- Backing of the wiping pad under a robot vacuum. It gives the soft pile something to be sewn to and keeps it flat.
- Above: hook-and-loop tape, 100 × 40 mm, sewn to this part and stuck to the robot's underside. The underside is 11 mm above the floor, and the closed tape is 3.1 mm thick.
- Below: shag pile, 7 mm deep when free, sewn on over the whole area. It should touch the floor with about 1 N.
- Round the edge: a folded binding that adds 3 mm to each side. The bound pad may be 125 × 65 mm at most.
- The backing itself must stay at least 4.5 mm above the floor.
- Pulled off and washed by the user.
- 50,000 a year with the robots.

Everything here is flat and sewn, so the part is a plain rectangle die-cut from fabric. It needs no holes, since stitches hold the tape, the pile and the binding.

It measures 111 × 50 mm with 2 mm corners. The tape is backed on all sides with 5 mm or more to spare, which leaves room for the binding's seam. With the binding the pad becomes 117 × 56 mm, inside the limit.

The thickness comes from the height above the floor. The tape ends at 11 - 3.1 = 7.9 mm, and 3 mm of fleece brings the backing down to 4.9. The 7 mm pile then has to lie over by about 2 mm to fit, and this gives the light touch wanted. A thicker fleece would press the pile harder and soon break the 4.5 mm limit.

The model, in build123d:

```python
"""Pad fleece. z = 0 is its lower face, where the pile is sewn on, 4.9 mm above the floor."""

from functools import cache
from build123d import *

DRAFT = 1.0
PAD_W = 117
PAD_L = 56
BINDING = 3
FLEECE_T = 3
CENTRE = [(0, 0)]


def oblong(w, h, r=0.0, at=CENTRE):
    with BuildSketch() as plan:
        with Locations(*at):
            RectangleRounded(w, h, r) if r else Rectangle(w, h)
    return plan.sketch


def prism(plan, z0, z1, draft=DRAFT, mode=Mode.ADD):
    """Extrudes the plan from z0 to z1, narrowing on the way."""
    faces = [f if (f.normal_at().Z > 0) == (z1 > z0) else -f for f in plan.moved(Pos(0, 0, z0)).faces()]
    return extrude(faces, abs(z1 - z0), taper=draft, mode=mode)


def ply(thickness):
    with BuildPart() as cloth:
        prism(oblong(PAD_W - 2 * BINDING, PAD_L - 2 * BINDING, 2), 0, thickness, 0)
    return cloth.part


@cache
def make_pad_fleece():
    return ply(FLEECE_T)


result = make_pad_fleece()
```
